Rain runs down the front of our car charger and must not get in behind the socket. Design the seal between the socket body and the plastic cover, to IP54.

Datum: the socket's axis on the cover's outer face.

- Cover: its opening has a radius of about 29 mm, with a flat at y 22. Four 4.4 mm screw holes lie at (±29.5, ±29.5) and must be sealed too.
- Socket body: a neck of radius 28.55 with a flat at y 21.55 passes through. Its flange has radius 37.6 with a flat at y 30.6, and ears 17 mm wide on both diagonals, 94.4 mm from tip to tip. Four hard feet, 5.8 mm along the ear by 12 mm across it, surround the screws and rest on the cover. They hold the flange 1 mm off it.
- The surround's wall limits everything to a radius of 48 mm.

The screws are tightened once, and the joint then stays shut for years outdoors. 20,000 a year.

The feet fix the gap at 1 mm whatever the screws do, so the seal only has to fill it. Closed-cell EPDM foam 1.5 mm thick is squeezed by a third there. It takes up unevenness in both mouldings, and its cells do not soak up water.

The main ring reaches a radius of 39 mm. It covers the flange's whole width, so about 8.7 mm of foam lies between the rain and the cover's opening. The inner edge is only 0.1 mm larger than the socket's neck, which centres the gasket during assembly.

Arms follow the four ears. In each is a hole the size of the foot, with at least 3.1 mm of foam round it. This seals the screw holes without separate washers, and the webs are wide enough to handle without tearing.

The part is flat, so a steel-rule die cuts it from sheet in one stroke.

The model, in CadQuery:

```python
"""Socket gasket."""

import math

import cadquery as cq

SKIN = 2.5
GASKET_T = 1.5
EAR, SPACER, SPACER_R = (94.4, 17, 5), (5.8, 12, 2.8), 41.7  # the body's two crossed pairs of ears, and their feet on the cover
GASKET_R = 39
MOUTH_R = 26.05
MOUTH_FLAT = 19.05
SOCKET_SCREWS = (45, 135, 225, 315)


def rounded(size, x=0, turn=0, grow=0):
    """A rectangular plate (width, height, corner radius), grown all round."""
    return (
        cq.Workplane("XY")
        .box(size[0] + 2 * grow, size[1] + 2 * grow, GASKET_T, centered=(True, True, False))
        .edges("|Z")
        .fillet(size[2] + grow)
        .translate((x, 0, 0))
        .rotate((0, 0, 0), (0, 0, 1), turn)
    )


def flatted(r, flat, grow=0):
    """A round plate with a flat on top."""
    r, flat = r + grow, flat + grow
    x = math.sqrt(r**2 - flat**2)
    return (
        cq.Workplane("XY")
        .moveTo(-x, flat)
        .threePointArc((0, -r), (x, flat))
        .close()
        .extrude(GASKET_T)
    )


gasket = cq.Workplane("XY").circle(GASKET_R).extrude(GASKET_T)
for turn in (45, -45):
    gasket = gasket.union(rounded(EAR, turn=turn, grow=0.6))
gasket = gasket.cut(flatted(MOUTH_R, MOUTH_FLAT, SKIN + 0.1))
for turn in SOCKET_SCREWS:
    gasket = gasket.cut(rounded(SPACER, x=SPACER_R, turn=turn))

result = gasket
```
